Please design the upright of the robot's pedestal. It joins a foot plate of 660 x 400 mm to a round head plate, on which the arm is bolted. From the top of the foot to the underside of the head is 861 mm. The head's underside is flat out to 290 mm diameter, and the upright must stay within that. Four small brackets for fittings are welded to its outside later, about halfway up.

In normal work the arm leans on the head with up to 1,120 N m, from any side. Its hand is then 1.9 m out, and may sink by no more than 0.5 mm because the upright bends. If the mains fails at speed, the brakes raise the moment to 1,920 N m.

The hall is dry, and the pedestal is painted as a whole. 400 a year.

The arm leans any way, so a round tube is the natural section, and stiffness sizes it. I look for a stock tube that sinks well under 0.5 mm at the hand.

A 168.3 x 6.35 mm tube fails: it tilts 0.43 mrad under 1,120 N m, which is 0.82 mm at 1.9 m. A 266.7 x 6.35 mm tube has four times its second moment of area, 44 million mm⁴, and gives 0.20 mm. It is also about the largest that fits, leaving 11.6 mm of flat under the head for a weld all round.

Strength is no issue: 1,920 N m / 330,000 mm³ is 6 MPa, so plain S235 does.

The part is just the tube sawn square to 861 mm. It has no holes or machined ends, as the fillet welds need none.

CAD program (build123d, mm):

```python
"""Column."""

from functools import cache
from math import hypot
from build123d import *

PEDESTAL_HEIGHT, COLUMN_D, COLUMN_WALL = 910, 266.7, 6.35
HEAD_T = 30
FOOT = (660, 400, 19.05)
COLUMN_LENGTH = PEDESTAL_HEIGHT - HEAD_T - FOOT[2]


def chamfered(outline):
    """(radius, z) points of a turned outline of (diameter, z) corners; a third number chamfers that corner."""
    points = []
    for k, (d, z, *edge) in enumerate(outline):
        for other in (outline[k - 1], outline[(k + 1) % len(outline)]) if edge else ():
            share = edge[0] / hypot((other[0] - d) / 2, other[1] - z)
            points.append(((d + (other[0] - d) * share) / 2, z + (other[1] - z) * share))
        if not edge:
            points.append((d / 2, z))
    return points


def half_section(outline):
    return Face(Wire.make_polygon([(r, 0, z) for r, z in chamfered(outline)]))


def ring(bore, d, z0, z1):
    return [(bore, z0), (d, z0), (d, z1), (bore, z1)]


def drill(*patterns):
    """Cuts hole patterns in the part being built."""
    if patterns:
        add([cutter for holes in patterns for cutter in holes.cutters()], mode=Mode.SUBTRACT)


def turned(outline, holes=()):
    with BuildPart() as piece:
        revolve(half_section(outline), Axis.Z)
        drill(*holes)
    return piece.part


@cache
def make_column():
    return turned(ring(COLUMN_D - 2 * COLUMN_WALL, COLUMN_D, 0, COLUMN_LENGTH))


result = make_column()
```
